Air valves, hoses and cables fill the upper end of a wall-hung photoresist pump, and this removable piece closes it, 1,500 a year, in air that may carry PGMEA solvent. Taking x from the pump's midline, y up the wall from the head's lower face and z out from the wall, it lies on side lips that follow z = 74 up to y = 127, slope at 45° to y = 147.5 and return toward the wall, with M3 nuts at x = ±43.8, at y = 106 and at z = 10; it ends at the head (y = 101) and the base sheet (z = 2), and 8.5 mm wall-screw heads pass at x = ±29, y = 154. Through its upper face go three 5 mm air barbs on their own stand at x = -35, z = 22, 35 and 48, and M16 and M12 cable glands at x = 7 and -15.5, z = 40, and the cable screen is earthed on it at x = 28.5, z = 30.

One strip of 1 mm 304 sheet, 98 mm wide, follows the side lips with two 45° bends. Laser and press brake suit 1,500 a year, and the steel withstands solvent and conducts the screen's earth.

The ends stop 0.3 mm short of head and base sheet, so the cover seats on the lips and not on its edges. Its upper face lies at y = 148.5, which leaves 1.25 mm to the wall-screw heads as they pass.

The air barbs belong to a stand, so their holes are 8 mm: 1.5 mm clear all round lets the cover go on over them. The hole at z = 48 ends only 1.1 mm from a bend and would be pulled oval there, so it is drilled after bending. The glands get 16.2 and 12.2 mm holes, and a 3 mm hole takes a press-in earth stud. Four 3.4 mm holes serve the M3 screws.

The part in FreeCAD (millimetres):

```python
"""Rear cover. The pump's midline lies at x = 2.5 here, so each x is 2.5 more than in the brief; y and z are the same, and the rear is the upper face."""

import math
import FreeCAD as App
import Part
from FreeCAD import Vector

Y = Vector(0, 1, 0)
CLEAR = {2: 2.2, 2.5: 2.9, 3: 3.4, 4: 4.3, 5: 5.3}
HEAD_X, HEAD_W, HEAD_L = 2.5, 98, 101
LEFT, RIGHT = HEAD_X - HEAD_W / 2, HEAD_X + HEAD_W / 2
FRAME_T = 2
COVER_T = 1
HOOD_Z, HOOD_Y, HOOD_SLOPE = 74, 147.5, 20.5  # the panels' flanges, on which the rear cover lies
LIP_SCREW = 6.2
HOOD_TOP_SCREW = 106
HOOD_REAR_SCREW = 10
HOOD_XS = [LEFT - COVER_T + LIP_SCREW, RIGHT + COVER_T - LIP_SCREW]
SUPPLY_X = -32.5
SUPPLY_ZS = (48, 35, 22)
SUPPLY_HOLE = 8
GLAND_Z = 40
EARTH = (31, 30)
HOST_X = 9.5
HOST_GLAND = 16
AUX_X = -13
AUX_GLAND = 12


def outline(x, *corners):
    """A face at x through corners (y, z) or (y, z, radius)."""
    points = [Vector(x, c[0], c[1]) for c in corners]
    bends = []  # the start, middle and end of each corner
    for i, (p, c) in enumerate(zip(points, corners)):
        if len(c) == 2:
            bends.append((p, None, p))
            continue
        r = c[2]
        a = (points[i - 1] - p).normalize()
        b = (points[(i + 1) % len(points)] - p).normalize()
        half = a.getAngle(b) / 2
        middle = p + (a + b).normalize() * (r / math.sin(half) - r)
        bends.append((p + a * (r / math.tan(half)), middle, p + b * (r / math.tan(half))))
    edges = []
    for i, (start, middle, end) in enumerate(bends):
        edges.append(Part.LineSegment(bends[i - 1][2], start).toShape())
        if middle:
            edges.append(Part.Arc(start, middle, end).toShape())
    return Part.Face(Part.Wire(edges))


t = COVER_T
mitre, y0, z0 = t * math.tan(math.pi / 8), HEAD_L + 0.3, FRAME_T + 0.3
section = outline(LEFT, (y0, HOOD_Z), (HOOD_Y - HOOD_SLOPE, HOOD_Z, t), (HOOD_Y, HOOD_Z - HOOD_SLOPE, t), (HOOD_Y, z0), (HOOD_Y + t, z0),
                  (HOOD_Y + t, HOOD_Z - HOOD_SLOPE + mitre, 2 * t), (HOOD_Y - HOOD_SLOPE + mitre, HOOD_Z + t, 2 * t), (y0, HOOD_Z + t))
cover = section.extrude(Vector(HEAD_W, 0, 0))

# x, z and radius of the holes in the rear
holes = [(x, HOOD_REAR_SCREW, CLEAR[3] / 2) for x in HOOD_XS]
holes += [(SUPPLY_X, z, SUPPLY_HOLE / 2) for z in SUPPLY_ZS]
holes += [(x, GLAND_Z, gland / 2 + 0.1) for x, gland in ((HOST_X, HOST_GLAND), (AUX_X, AUX_GLAND))]
holes.append((*EARTH, 3 / 2))  # for a self-clinching stud
cutters = [Part.makeCylinder(r, t, Vector(x, HOOD_Y, z), Y) for x, z, r in holes]
for x in HOOD_XS:
    cutters.append(Part.makeCylinder(CLEAR[3] / 2, t, Vector(x, HOOD_TOP_SCREW, HOOD_Z)))

result = cover.cut(cutters)
Part.show(result)
```
